- Closes the back of a bench mill's housing and carries its mains parts. Indoors, 5 to 40 °C.
- Datum: centreline (x, to the right seen from the front) and underside of the housing (z); mm.
- It fits inside two steel shells: 277 wide, z 1.5 to 168.5, inside corners 16.5. Their M4 screws enter at x ±70, top and bottom, 13 in from the rear face.
- Two rubber mounts, 25 across, stand on the floor at x ±103, 31 in from the rear face.
- 24 V supply, 0.48 kg, inside: covers x -121.5 to 37.5 and z 53.5 to 150.5; M3 threads at x -81 and -3, z 102.
- Mains inlet, body 28 × 48, at x 98, z 90; its screws are 40 apart, side by side.
- M4 earth studs: (98, 50) and (62, 54).
- Up to 150 W of heat must leave by air, and fingers must stay out.
- 400 a year.

Mains parts need an earthed wall, so the panel is steel: 1.5 mm DC01, laser cut, bent and powder coated.

The plate is 276 mm wide, which leaves 0.5 mm at each side for two coats of powder. Flanges 26 mm deep at top and bottom lie on the shells and take pressed-in M4 nuts, since the sheet is too thin for a good thread. The lower flange stops at x ±85, 5.5 mm short of the rubber mounts. The upper one ends at ±118, before the shell's corner begins to curve.

Air enters through 21 slots below the supply, and a fan near the top blows it out. The fan stands beside the supply, where nothing covers it. Each slot is 4 × 24 mm, too narrow for a finger. Together they open about 21 × 93 = 1,950 mm².

Slots alone are far too little for 150 W. The same air passes both rows, so 7 slots in the fan's place would rule, with 7 × 93 = 650 mm². With the air inside 20 K warmer and the rows 116 mm apart, the draught would be about 0.6 × √(2 × 9.81 × 0.116 × 20 / 313) = 0.23 m/s. That makes 0.15 l/s, which carries off 3 W. The housing's skin, 0.4 m² at about 5.5 W/m²K, sheds some 44 W more, so without a fan the panel would miss the need by about 100 W.

Hence the 38 mm hole at x 85, z 140, with screw holes 32 mm apart, for a 40 × 40 mm fan between two finger guards. The outer guard keeps fingers out, the inner one loose leads. The fan must blow out 25 m³/h against 30 Pa, which takes a fast one, 28 mm deep. Of the 30 Pa, the slots use about ½ × 1.13 × (3.6 / 0.6)² = 20. On a day of 40 °C, with 60 °C inside, the fan carries off 6.9 l/s × 1.06 g/l × 1.0 J/gK × 20 K = 146 W, and with the skin's 44 W that covers the 150 W. The wiring's designer is asked for two leads to the fan from the supply's 24 V terminals.

The inlet's cut-out is 29 × 49 mm, 0.5 mm clear all round.

CAD program (build123d, mm):

```python
"""Rear panel. Its outer face lies on y = 0, with the flanges toward -y. Here z counts from the floor, 22 below the housing's underside."""

from build123d import *

SIDES = (-1, 1)  # left, right
UP = (0, 0, 1)
DOWN = (0, 0, -1)
CLEAR = {3: 3.4, 4: 4.5, 5: 5.5, 6: 6.6, 8: 9}  # screw holes
CLINCH = {3: (4.2, 6.3, 1.5), 4: (5.4, 7.9, 2)}  # hole, body, height
WIDTH = 280
HEIGHT = 170
SHEET, BEND = 1.5, 1.5
FOOT_H = 22
BOTTOM, MIDDLE, TOP = FOOT_H, FOOT_H + HEIGHT / 2, FOOT_H + HEIGHT
FLANGE, FLANGE_HOLE, FLOOR_FLANGE_X, TOP_FLANGE_X = 26, 13, 85, 118
PANEL_PLAY, PANEL_CORNER = 0.5, 15  # room for two powder coats
PANEL_SCREW_X = (-70, 70)
VENT, VENT_PITCH = (4, 24), 10
VENT_ROWS = [(0, 48, 21)]  # x, z, count
FAN_BORE, FAN_X, FAN_Z, FAN_HOLES = 38, 85, 162, 32  # 40 x 40 fan that blows out; slots alone pass too little air
SUPPLY_X = -42
SUPPLY_Z = 124
SUPPLY_HOLES = 78
INLET, INLET_X, INLET_Z, INLET_HOLES = (28, 48, 30), 98, 112, 40  # IEC 60320 C14
EARTH_STUDS = [(INLET_X, 72, 1), (62, 76, 3)]  # x, z, lugs: the inlet's earth alone, then supply, drive and cover
SUPPLY_SCREWS = [(SUPPLY_X + s * SUPPLY_HOLES / 2, SUPPLY_Z) for s in SIDES]
INLET_SCREWS = [(INLET_X + s * INLET_HOLES / 2, INLET_Z) for s in SIDES]


def angle(plane, leg, left, right):
    """A bend and its flat leg. The bend starts at the plane's origin on the sheet's outer face, heading along x and turning toward y."""
    out = BEND + SHEET
    with BuildPart() as part:
        with BuildSketch(plane.offset(left)):
            with Locations((0, out)):
                Circle(out)
                Circle(BEND, mode=Mode.SUBTRACT)
            Rectangle(out, out, align=Align.MIN, mode=Mode.INTERSECT)
            with Locations((BEND, out)):
                Rectangle(SHEET, leg - out, align=Align.MIN)
        extrude(amount=right - left)
    return part.part


def panel(top_end, top_holes):
    """An end wall with its outer face on y = 0, and flanges toward +y that lie on the shells."""
    half = HEIGHT / 2 - 2 * SHEET - BEND
    with BuildPart() as part:
        with BuildSketch(Plane.XZ):
            with Locations((0, MIDDLE)):
                RectangleRounded(WIDTH - 2 * (SHEET + PANEL_PLAY), 2 * half, PANEL_CORNER)
        extrude(amount=-SHEET)
        add(angle(Plane((0, 0, MIDDLE + half), x_dir=UP, z_dir=(-1, 0, 0)), FLANGE, -top_end, TOP_FLANGE_X))
        add(angle(Plane((0, 0, MIDDLE - half), x_dir=DOWN, z_dir=(1, 0, 0)), FLANGE, -FLOOR_FLANGE_X, FLOOR_FLANGE_X))
        with Locations([(x, FLANGE_HOLE, TOP - 1.5 * SHEET) for x in top_holes] + [(x, FLANGE_HOLE, BOTTOM + 1.5 * SHEET) for x in PANEL_SCREW_X]):
            Cylinder(CLINCH[4][0] / 2, 2 * SHEET, mode=Mode.SUBTRACT)
    return part.part


with BuildPart() as part:
    add(panel(TOP_FLANGE_X, PANEL_SCREW_X).rotate(Axis.Z, 180))
    with BuildSketch(Plane.XZ):
        for x, z, count in VENT_ROWS:
            with Locations((x, z)), GridLocations(VENT_PITCH, 0, count, 1):
                SlotOverall(VENT[1], VENT[0], rotation=90)
        with Locations((FAN_X, FAN_Z)):
            Circle(FAN_BORE / 2)
            with GridLocations(FAN_HOLES, FAN_HOLES, 2, 2):
                Circle(CLEAR[3] / 2)
        with Locations((INLET_X, INLET_Z)):
            RectangleRounded(INLET[0] + 1, INLET[1] + 1, 1)
        with Locations(SUPPLY_SCREWS + INLET_SCREWS):
            Circle(CLEAR[3] / 2)
        with Locations([(x, z) for x, z, _ in EARTH_STUDS]):
            Circle(4 / 2)
    extrude(amount=SHEET, mode=Mode.SUBTRACT)

result = part.part
```
